- Hinge pin for the sprung arm that carries a swivel castor at one side of a driverless truck.
- Datum: the middle of the arm, on the hinge axis.
- Arm: two bushes of 20 mm bore, pressed into flanges whose outer faces are at ±75 mm.
- Chassis: two lugs, each 10 mm thick with a 20 mm hole, whose inner faces are at ±77 mm.
- Motion: the arm swings from −2.5° to 6.5°, thousands of times a shift.
- Load: up to 3.5 kN across the pin, at the top of the swing with the castor's wheel turned toward the hinge.
- The lugs are welded in place with the pin as their gauge.
- The pin must stay put under vibration, and come out with hand tools.
- Dry, dusty halls. 120 a year.

Bushes and lugs set the diameter. I turn the pin to 19.95 mm, so it slides through the 20 mm holes. Strength hardly matters: each end carries 1,750 N about 12 mm from its lug, which bends the pin at 27 MPa. I choose 42CrMo4 for a hard-wearing surface under the small, endless swing, and black it against rust.

The lugs' outer faces are 174 mm apart. A groove for a standard 20 mm circlip begins 87.5 mm from the middle at each end, which leaves 0.5 mm of play per side. The grooves are 19 mm in diameter and 1.3 mm wide.

Beyond each groove 2 mm of pin backs the clip, so the pin is 181.6 mm long. A head on one end would save a clip, but with both ends alike the pin can't be fitted the wrong way round. Small chamfers lead it through the bushes.

The model, in build123d:

```python
"""Castor pin."""

from build123d import *

PIN_D, PIN_PLAY = 20, 0.5  # the lugs are tacked with the pin in place
ARM_W = 150
LUG_T = 10
LUG_PLAY = 2
CLIP = {20: (19, 1.2, 2.6, 4, 4, 2, 3.6), 35: (33, 1.5, 3.9, 5.6, 5, 2.5, 5), 40: (37.5, 1.75, 4.4, 6, 5, 2.5, 5.6)}  # DIN 471: groove, thickness, width, lug height and width, hole, gap
RUNNING_FIT = 0.05


def outline(points, mode=Mode.ADD):
    area = sum(a[0] * b[1] - a[1] * b[0] for a, b in zip(points, [*points[1:], points[0]]))
    Polygon(*(points if area > 0 else points[::-1]), align=None, mode=mode)


def section_of(points):
    """Half section of a round piece, from (diameter, z) pairs."""
    with BuildSketch(Plane.XZ) as half:
        outline([(d / 2, z) for d, z in points])
    return half.sketch


def clip_groove(size, z, shaft):
    """The corners of a DIN 471 groove that begins at z."""
    groove, thickness = CLIP[size][:2]
    return [(shaft, z), (groove, z), (groove, z + thickness + 0.1), (shaft, z + thickness + 0.1)]


def turned_pin(half):
    """Alike at both ends, from the (diameter, z) pairs of one."""
    with BuildPart() as pin:
        revolve(section_of([*half, *((d, -z) for d, z in reversed(half))]), Axis.Z)
    return pin.part


CASTOR_PIN_GRIP = ARM_W + 2 * (LUG_PLAY + LUG_T + PIN_PLAY)

d, end = PIN_D - RUNNING_FIT, CASTOR_PIN_GRIP / 2 + 3.3

result = turned_pin([*clip_groove(PIN_D, CASTOR_PIN_GRIP / 2, d), (d, end - 0.5), (d - 1, end), (0, end)])
```
